This piece holds the idler of a toothed-belt axis and lets the fitter set the belt's tension. It lies against the back of a 5 mm aluminium web; the belt runs on the other side, with its middle 15 mm from the piece.

Take the idler's axis as datum, positive toward the motor. The idler turns on a pin with an M5 thread 4.4 mm long and a 9 mm shoulder that seats on the piece. The web has a slot for the pin, and two more for M5 clamping screws at 20 and 36 mm, put in from the belt's side. All allow 3 mm of movement either way. The web may end 25 mm beyond the idler, and 44 mm of width is free. If the drive stalls, the two belt runs pull with 250 N together. Each machine has two such axes, so 600 pieces are needed a year.

A plain flat bar does this job: 6061-T6, 20 x 6 mm, sawn to 54 mm, with three M5 threads drilled and tapped from one face. No other face needs machining.

The bar reaches 10 mm past the idler's axis. Moved out by its full 3 mm, it still ends 12 mm inside the web's edge. Both clamping screws therefore stand on the motor's side. Their heads are on the belt's side of the web, so tension can be set and locked from there.

The belt tries to tip the bar with 250 N x 15 mm = 3.75 N m. The bar bears on the web at its outer end, 30 mm from the nearer screw, so that screw alone would hold it with 125 N. The 6 mm thickness gives the pin's 4.4 mm thread full depth and leaves 5 mm of engagement for a 10 mm screw through the web.

The part in OpenSCAD (millimetres):

```openscad
// Tensioner.

$fn = 96;

length = 54;
width = 20;
t = 6;
tensioner_screws = [20, 36];
screw_d = 5;
eps = 0.01;

// Tapped hole, drilled down from the top face.
module tap(x, d, depth) {
    translate([x, 0, -depth - eps])
        cylinder(d = d, h = depth + 2 * eps);
}

difference() {
    translate([-10, -width / 2, -t])
        cube([length, width, t]);

    tap(0, screw_d, t);
    for (x = tensioner_screws)
        tap(x, screw_d, t);
}
```
